Between the two slopes of a drone's tail lies a short flat panel with no moving surfaces. Its section is symmetrical and constant. We need its skin, top and bottom.

From the centreline, the panel's plastic end pieces begin at ±292 mm and have spigots 15 mm long that reach inside. Two ribs stand at ±110 mm. Along the leading edge a glass tape, bonded inside, laps both skins and joins them. The chord is 195 mm, and the surface is at most 13 mm from the middle plane, at 30% of the chord. It tapers to a thin trailing edge. A spar passes inside and carries all the bending, so the skin has only air pressure to bear, around 1 kPa, plus sun and rain.

Keep it light, because it sits 2 m behind the balance point, and keep the number of different tools down. Two skins per aircraft make 48 a year.

A symmetrical section lets one piece do both jobs: turned over, the top skin is the bottom skin. That halves the tools and puts all 48 a year on a single one.

I form it from polycarbonate sheet, 1.2 mm thick, and paint it. The spar takes the bending, and the widest bay is 220 mm between the ribs, so thin sheet should do for the air pressure; a load test must confirm it.

The skin is 583.8 mm long, 0.1 mm short of each end piece for glue. It ends at the middle plane, so it has no undercut. Toward the rear the surface runs straight, and the edge is bevelled so that the two halves meet in a thin trailing edge. There they are bonded to each other. There are no openings to cut.

CAD program (FreeCAD, mm):

```python
"""Tail top skin."""

import math

import FreeCAD as App
import Part
from FreeCAD import Vector

BOND = 0.1  # glue between two faces
SEAM = 0.15 / 2  # a half shell ends this far from its parting
EDGE_STEP = 0.4  # half the room inside a trailing edge
FLAP_CHORD = 70
TAIL_TOP_X = 362
TAIL_TOP_CHORD = 195
TAIL_WALL = 1.2
TAIL_FOIL = (0.066, 0.3, 0.122)
ELBOW = 70


def curve(points):
    spline = Part.BSplineCurve()
    spline.interpolate(Points=points, Parameters=[float(k) for k in range(len(points))])
    return spline.toShape()


def foil(front, back, height, crest, slope, wall, out):
    """One side of an aerofoil as (y, z), out beyond the inner face of its skin. It ends in a straight wedge."""
    a, b, h = front + wall, back - wall, height - wall
    top, wedge = crest * (b - a), b - a - FLAP_CHORD

    def point(u):
        y = (b - a) * u * u
        if y < top:
            return a + y, h * math.copysign(1.5 * (y / top) ** 0.5 - 0.5 * (y / top) ** 1.5, u)
        if y > wedge:
            return a + y, EDGE_STEP + slope * (b - a - y)
        s = (y - top) / (wedge - top)
        return a + y, h + (EDGE_STEP + slope * FLAP_CHORD - h) * s * s * (3 - 2 * s) + slope * (wedge - top) * s * s * (1 - s)

    points = []
    for k in range(17):
        (y, z), (y0, z0), (y1, z1) = (point(k / 16 + d) for d in (0, -1e-4, 1e-4))
        run = math.hypot(y1 - y0, z1 - z0)
        points.append((y - out * (z1 - z0) / run, z + out * (y1 - y0) / run))
    return points


def tail_top_foil(out):
    height, crest, slope = TAIL_FOIL
    return foil(-TAIL_TOP_CHORD, 0, height * TAIL_TOP_CHORD, crest, slope, TAIL_WALL, out)


def tail_top_half(out):
    """Upper half of the tail top, reaching past the parting; outside the skin it has a bevelled trailing edge."""
    wires = []
    for x in (ELBOW - TAIL_TOP_X - 15, TAIL_TOP_X - ELBOW + 15):
        line = [Vector(x, y, z) for y, z in tail_top_foil(out)]
        way, bevel = (line[-1] - line[-2]).normalize(), Vector(0, 1, -1)
        line[-1] = line[-1] + way * (out * math.tan(way.getAngle(bevel) / 2))
        tip = line[-1] + bevel * (line[-1].z + 1)
        wires.append(Part.Wire([curve(line), Part.makeLine(line[-1], tip), Part.makeLine(tip, line[0])]))
    return Part.makeLoft(wires, True, True)


def make_tail_top_skin():
    length = 2 * (TAIL_TOP_X - ELBOW - BOND)
    beyond_parting = Part.makeBox(length, 400, 100, Vector(-length / 2, -300, SEAM))
    return tail_top_half(TAIL_WALL).common(beyond_parting).cut(tail_top_half(0))


result = make_tail_top_skin()
Part.show(result)
```
